- Closes the air ducts on one side of a motor's finned stator core. All four sides are alike: 12,000 a year.
- Core, from its front end and the shaft's axis: 242 mm long, fin tips 125 mm from the axis. The outermost fins' outer faces are 84 mm either side of the centreline, and these faces are free for 41 mm from the tips. The edges of the tips are rounded to 0.8 mm.
- Two M6 threads lie on the centreline, 21 and 158 mm from the front.
- Behind the core stands the rear shield. A cowl's mouth, 128 mm from the axis inside, reaches forward to 220 mm. The cowl narrows rearward by 1° a side, and on top a slot about 105 mm wide runs back from its mouth.
- Air at up to about 410 Pa (estimate) flows forward and should carry on along the front shield, a barrel of about 115 mm radius. A pad on that shield, as high as the fins, ends 33 mm ahead of the core. One bolt boss on each of the shield's four sides, 61 mm off the centreline, runs back to the core and rises to about 124 mm from the axis.
- Coolant splashes the outside.

The panel is a lid for air ducts and carries almost no load, so I laser-cut it from 2 mm DC01 sheet, bend it to a channel and powder-coat it.

- **Web:** it rests on the fin tips and closes the ducts between them. Its outside is 127 mm from the axis, 1 mm inside the cowl's mouth. As the cowl narrows, 0.6 mm is left at the panel's rear end.
- **Arms:** they reach 26 mm down past the outermost fins, with 2 mm of room on each side. They stiffen the long edges, which two screws on the centreline don't hold, and air that leaks out has to pass the length of the arm. The bends need that room: with 1 mm, their 2 mm inside radius would overlap the rounded edges of the outermost fins by 0.02 mm, and a bend 0.5 mm too far in would lift the web's edge 0.2 mm off the tips. So the channel is 176 mm wide, and a bend can lie 0.8 mm too far in before it touches the fins.
- **Length:** 241.5 mm, so it stops 0.5 mm short of the rear shield. The cowl overlaps it by 21.5 mm, except at the slot on top, where the 0.5 mm gap stays uncovered and leaks a little air.
- **Tongue:** 25 mm long, it keeps the air close to the front shield's barrel and ends 8 mm short of the pad. At 146 mm it is narrower than the 168 mm flat between the bends, so it needs no relief cuts.
- **Holes:** two of 6.6 mm for the M6 screws.

The model, in build123d:

```python
"""Side panel. A channel over the stator's fins, with a tongue over the front shield. z = 0 lies on the fins, y = 0 at the stator's front."""

from build123d import *

STATOR_Y = 113
STATOR_END = 355
PANEL_T = 2
PANEL_W = 176  # the bends clear the outermost fins' edges
PANEL_DROP = 28
TONGUE_W = 146
TONGUE_L = 25
PANEL_SCREW_YS = (134, 271)
CUT = Mode.SUBTRACT

length = STATOR_END - STATOR_Y - 0.5
with BuildPart() as panel:
    with BuildSketch(Plane.XZ) as section:
        for wall, mode in ((PANEL_T, Mode.ADD), (0, CUT)):
            with Locations((0, wall)):
                RectangleRounded(PANEL_W - 2 * (PANEL_T - wall), 3 * PANEL_DROP, PANEL_T + wall, align=(Align.CENTER, Align.MAX), mode=mode)
        with Locations((0, PANEL_T)):
            Rectangle(2 * PANEL_W, PANEL_DROP, align=(Align.CENTER, Align.MAX), mode=Mode.INTERSECT)
    extrude(amount=-length)
    with BuildSketch() as tongue:
        Rectangle(TONGUE_W, TONGUE_L, align=(Align.CENTER, Align.MAX))
        fillet(tongue.vertices().group_by(Axis.Y)[0], 3)
    extrude(amount=PANEL_T)
    with Locations(*[(0, y - STATOR_Y) for y in PANEL_SCREW_YS]):
        Hole(3.3)

result = panel.part
```
